A fingertip wheel on a handheld pipette controller sets the motor's speed through a potentiometer. Heights are from the potentiometer's lower face.

- Turn its hollow shaft: 2.1 mm bore, 3 mm deep, with a flat 0.735 mm off the axis.
- Use the fixed bearing below: a 3.2 mm hole, 5.6 to 8.5 mm down.
- Reach the finger through a housing slot of 25.7 mm diameter, 0.6 to 5.6 mm down. The housing's outside passes about 10.4 mm from the axis.
- Stop 110° either side of the middle, where the flat faces away from the finger; the potentiometer ends at 120°. Two fixed ribs, 8.5 mm either side of the axis, end 4.6 mm toward the finger. They span 0.4 mm below to 2.8 mm above the face.
- Clear the potentiometer's corners, 7.1 mm from the axis.
- Take 20 N at the rim, also against the stops.
- Survive 70% ethanol.
- 30,000 a year.

A hollow shaft with a 2.1 mm bore has to be turned by a wheel that may take 20 N at its rim, so the shaft needs help.

- **Material:** injection-moulded acetal slides well in the bearing and stands ethanol.
- **Rim:** 25 mm diameter puts it about 2 mm outside the housing. Forty flutes, 0.4 mm deep, give grip.
- **Drive:** a flatted 2.16 mm spigot presses 2.7 mm into the shaft.
- **Axle:** 3 mm in diameter, it shares a sideways push. The potentiometer gets 20 x 2.5 / 5.6 = 9 N. At a stop, the lug's 250 / 8.5 = 29 N also bears mostly on the potentiometer, which is to be tested.
- **Stop lug:** 3 mm thick at 9 mm radius, it meets the ribs 10° before the potentiometer's own ends and clears its corners by 0.4 mm. Forcing the wheel gives 20 x 12.5 = 250 N mm. Through the spigot that would be 16 x 250 / (π x 2.16³) = 126 MPa in shear, which acetal can't bear.
- **Hollow underside:** a 1.5 mm web and 2.2 mm rim avoid the sink marks of a solid 4.2 mm disc.

CAD program (FreeCAD, mm):

```python
"""Thumbwheel. Its axle runs in the fixed bearing; its keyed spigot turns the potentiometer.

The origin lies on the axis at half the wheel's thickness, 3.1 mm below the potentiometer's lower face.
+Z points up to the potentiometer, -Y to the finger. WHEEL_Z, AXLE_Z (the bearing's top) and the spigot's
end at -0.9 are heights from the potentiometer's upper face, 3.6 mm above its lower one.
"""

import math

import FreeCAD as App
import Part
from FreeCAD import Vector

KEY = 0.35  # a shaft's flat lies this share of its diameter off the axis
WHEEL_D = 25
WHEEL_T = 4.2
WHEEL_RIBS = 40
WHEEL_Z = -6.7
LUG_R = 9
LUG_D = 3
LUG_H = 2.2
POT_SHAFT = 2.1
AXLE_D = 3
AXLE_Z = -9.2
Z = Vector(0, 0, 1)


def turned(*profile):
    """A profile of (radius, height) about Z."""
    points = [Vector(x, 0, z) for x, z in profile]
    face = Part.Face(Part.makePolygon(points + points[:1]))
    return face.revolve(Vector(0, 0, 0), Z, 360)


def flatted(d):
    y = KEY * d
    x = math.sqrt((d / 2) ** 2 - y ** 2)
    left, right = Vector(-x, y, 0), Vector(x, y, 0)
    arc = Part.Arc(left, Vector(0, -d / 2, 0), right).toShape()
    flat = Part.LineSegment(right, left).toShape()
    return Part.Face(Part.Wire([arc, flat]))


r, t, axle, shoulder = WHEEL_D / 2, WHEEL_T / 2, AXLE_D / 2, AXLE_Z + 0.1 - WHEEL_Z
wheel = turned((0, shoulder - 2.5), (axle, shoulder - 2.5), (axle, shoulder), (axle + 0.4, shoulder), (axle + 0.4, t - 1.5), (r - 2.2, t - 1.5), (r - 2.2, -t), (r - 0.4, -t),
               (r, 0.4 - t), (r, t - 0.4), (r - 0.4, t), (0, t))

groove = Part.makeCylinder(0.65, 2 * t, Vector(r + 0.25, 0, -t))
wheel = wheel.cut([groove.rotated(Vector(0, 0, 0), Z, i * 360 / WHEEL_RIBS) for i in range(WHEEL_RIBS)])
# half a pitch round, so that a rib and not a groove lies on +X
wheel = wheel.rotated(Vector(0, 0, 0), Z, 180 / WHEEL_RIBS)

spigot = flatted(POT_SHAFT + 0.06).translated(Vector(0, 0, t)).extrude(Vector(0, 0, -0.9 - WHEEL_Z - t))
lug = Part.makeCylinder(LUG_D / 2, LUG_H, Vector(0, LUG_R, t))

result = wheel.multiFuse([spigot, lug])
Part.show(result)
```
